- Three posts carry a 229 mm aluminium hot plate above a steel pan. With its wafer the plate weighs about 0.8 kg.
- It works from 23 to 200 °C and grows 0.45 mm in radius at the posts. It must stay centred and flat, and lose little heat through them.
- Datum: the plate's axis and underside.
- Plate: M3 clearance holes at radius 108.5, 120° apart, with screws from above.
- Pan: its flange lies 41.5 mm below, flat from radius 105.8, with M3 clearance holes at radius 109.8 on the same angles and screws from below.
- Room: the pan's wall stands inside radius 103.5 and the plate's heater inside 104. A ring surrounds the posts, with a bore of radius 116 in the first millimetre below the plate and 121 further down.
- Once the plate is on, no tool reaches the posts from the side.
- Yearly need: 1,200.

Rigid posts would bow the plate as it grows, so each post is a leaf that bends along the radius. It is laser-cut from 0.8 mm stainless 304 and folded twice into a channel, 10 mm wide, that opens toward the axis.

Taken as fixed at both ends, the leaf resists the 0.45 mm with at most 12 x 193,000 x 0.43 x 0.45/40.7³ = 6.6 N. Its end then sees 6.6 x 20.4 x 0.4/0.43 = 125 MPa, below the cold steel's yield of about 205 MPa; hot, it must be tested. Across the radius the leaf is many times stiffer, so three of them hold the centre.

The upright web stands outward of the screws, away from the pan's wall. It leaves 0.8 mm to the ring, more than the growth. A 20 x 5 mm window in it cuts the heat conducted by about a third.

The 4.2 mm holes take pressed-in M3 nuts, because a loose nut couldn't be held under the plate. Their centres lie 4 mm from the leaf's ends, where such nuts usually need 4.8 mm, and heater and pan leave no room for longer ends. So each nut is pressed in with the leaf in a nest, whose stop bears on that end and keeps it from bulging. Both ends reach equally far past their holes, so one nest serves both.

The part in OpenSCAD (millimetres):

```openscad
// Plate post. Stiff round the plate and soft along its radius, +x: three of them keep it centred while it grows by 0.45.
// z runs downward, with the plate's underside at z = 71; x = 0 is the plate's screw, 108.5 from the plate's axis.

$fn = 96;
eps = 0.01;

TOP = 67;
PLATE_Z = [65, 71];
RING_Z = [TOP, 112.5];
// the posts are folded leaves
LEAF = 0.8;
LEAF_WIDTH = 10;
LEAF_WINDOW = [20, 5];
// web and foot screw, outward of the plate's screw; each end past its screw
LEAF_WEB = 6.3;
LEAF_FOOT = 1.3;
LEAF_TOE = 4;
// for pressed-in M3 nuts; a stop holds each end of the leaf while its nut goes in
CLINCH_HOLE = 4.2;

head = PLATE_Z[1] + LEAF / 2;
foot = RING_Z[1] - LEAF / 2;

function mid(span) = (span[0] + span[1]) / 2;

// Points along an arc, from one angle to another.
function arc(centre, r, from, to, steps = $fn / 4) =
    [for (i = [0:steps])
        let (a = from + (to - from) * i / steps)
        centre + r * [cos(a), sin(a)]];

// Folded sheet in x and z, with an inner radius of one thickness.
module leaf_profile() {
    inner = LEAF;
    outer = 2 * LEAF;
    bend_x = LEAF_WEB + LEAF / 2 - outer;
    head_bend = [bend_x, PLATE_Z[1] + outer];
    foot_bend = [bend_x, RING_Z[1] - outer];

    polygon(concat(
        [[-LEAF_TOE, head - LEAF / 2]],
        arc(head_bend, outer, -90, 0),
        arc(foot_bend, outer, 0, 90),
        [[LEAF_FOOT - LEAF_TOE, foot + LEAF / 2],
         [LEAF_FOOT - LEAF_TOE, foot - LEAF / 2]],
        arc(foot_bend, inner, 90, 0),
        arc(head_bend, inner, 0, -90),
        [[-LEAF_TOE, head + LEAF / 2]]
    ));
}

// A slot through the web, long in z.
module window() {
    reach = (LEAF_WINDOW[0] - LEAF_WINDOW[1]) / 2;
    hull()
        for (z = [-reach, reach])
            translate([LEAF_WEB, 0, mid([head, foot]) + z])
                rotate([0, 90, 0])
                    cylinder(d = LEAF_WINDOW[1], h = 2 * LEAF, center = true);
}

module holes(d, starts, depth) {
    for (start = starts)
        translate(start - [0, 0, eps])
            cylinder(d = d, h = depth + 2 * eps);
}

module post() {
    difference() {
        rotate([90, 0, 0])
            linear_extrude(height = LEAF_WIDTH, center = true)
                leaf_profile();
        window();  // lets less heat through
        holes(CLINCH_HOLE, [[0, 0, PLATE_Z[1]], [LEAF_FOOT, 0, RING_Z[1] - LEAF]], LEAF);
    }
}

post();
```
